- Carries one free-running front wheel of a 136 kg outdoor robot on its steering knuckle. It doesn't turn.
- Datum: the steering axis, with distances measured outward along the wheel's axis.
- Knuckle: a steel block from -16 to +16 mm with a 20 mm bore. The axle must be held in it firmly and be removable.
- Two 6204 bearings, bore 20, at 49 to 63 and 81 to 95, with a loose sleeve between their inner rings. The inner rings are to be clamped.
- A shaft seal with a 30 mm lip runs at 40 to 47.
- A grease cap closes the hub; its inside ends at 127.
- Loads at the wheel's middle, 87 out: 1,100 N upward in a pothole together with 860 N rearward from a kerb.
- Wet, gritty surroundings.
- 120 a year.

Everything here is round and on one axis, so the axle is turned from C45 bar in one piece and zinc plated, with its fits masked.

The highest bending is where the 20 mm seat enters the knuckle, 71 mm from the load. The two forces combine to 1,400 N, giving 99 N m. On a 19.98 mm seat that is about 127 MPa, which C45 carries with ease.

A 30 mm collar from 16 to 49 does three jobs: it seats on the knuckle, stops the inner bearing and gives the seal its running surface. Merely turned and plated, that surface is too soft for wet grit: the lip would wear a groove in it and let water through to the bearings. So the collar is induction hardened to 55 HRC under the seal, from 40 to its chamfer at 47.5, then plunge ground there to Ra 0.2 to 0.8 µm, and masked from the zinc like the fits. Plunge grinding leaves no spiral that could carry water past the lip, and as the ground band runs out into the chamfer, the lip slides on over no step. The bare track is greased when the hub goes on, against rust.

Both ends have an M16 thread, 28 mm long including a relief 13 mm in diameter. Each 20 mm seat stops 2.5 mm short of the face that its nut clamps. The nut therefore always pulls on the knuckle or the bearings, and never bottoms on the axle's own shoulder.

The part in build123d (millimetres):

```python
"""Stub axle."""

from build123d import *

TRACK = 924
WHEEL_DISC = 4
WISHBONE_X = 185
WISHBONE_L = 190
UPRIGHT_W = 32
BEARING = (20, 47, 14)
HUB_BEARINGS = (-36, -4)
STUB_COLLAR, SPINDLE_M, SPINDLE_THREAD, RELIEF = 30, 16, 28, (13, 4)
SPINDLE_SHORT = 2.5
KINGPIN_X, SEAT_X = WISHBONE_X + WISHBONE_L, TRACK / 2 - WHEEL_DISC / 2


def revolved(*corners):
    """A turned shape from its half section (r, z); a third number chamfers that corner."""
    points = []
    for before, (r, z, *edge), after in zip(corners[-1:] + corners[:-1], corners, corners[1:] + corners[:1]):
        here = Vector(r, z)
        points += [here + (Vector(*other[:2]) - here).normalized() * edge[0] for other in (before, after)] if edge else [here]
    with BuildPart() as shape:
        with BuildSketch(Plane.XZ):
            Polygon(*[(p.X, p.Y) for p in points], align=None)
        revolve(axis=Axis.Z)
    return shape.part


SPINDLE_END = SEAT_X + HUB_BEARINGS[1] + BEARING[2] - KINGPIN_X
STUB_SHOULDER = SEAT_X + HUB_BEARINGS[0] - KINGPIN_X


def spindle(shoulder, sense=1):
    """The corners of a threaded end, from its shoulder over the relief to the axis."""
    r, relief = SPINDLE_M / 2, shoulder + sense * RELIEF[1]
    return [(RELIEF[0] / 2, shoulder), (RELIEF[0] / 2, relief), (r, relief), (r, shoulder + sense * SPINDLE_THREAD, 1.5), (0, shoulder + sense * SPINDLE_THREAD)]


STUB_ENDS = (SPINDLE_SHORT - UPRIGHT_W / 2, SPINDLE_END - SPINDLE_SHORT)  # the washers under the nuts, 3 thick at the knuckle and 2.5 at the bearing, reach past the relief, onto the thread

# From 40 to its outer chamfer the collar is the seal's track: induction hardened to 55 HRC, plunge ground to Ra 0.2 to 0.8 and free of zinc
seat, collar = BEARING[0] / 2 - 0.01, STUB_COLLAR / 2

result = revolved(*spindle(STUB_ENDS[0], -1)[::-1], (seat, STUB_ENDS[0], 0.5), (seat, UPRIGHT_W / 2), (collar, UPRIGHT_W / 2, 0.5), (collar, STUB_SHOULDER, 1.5), (seat, STUB_SHOULDER),
                (seat, STUB_ENDS[1], 0.5), *spindle(STUB_ENDS[1]))
```
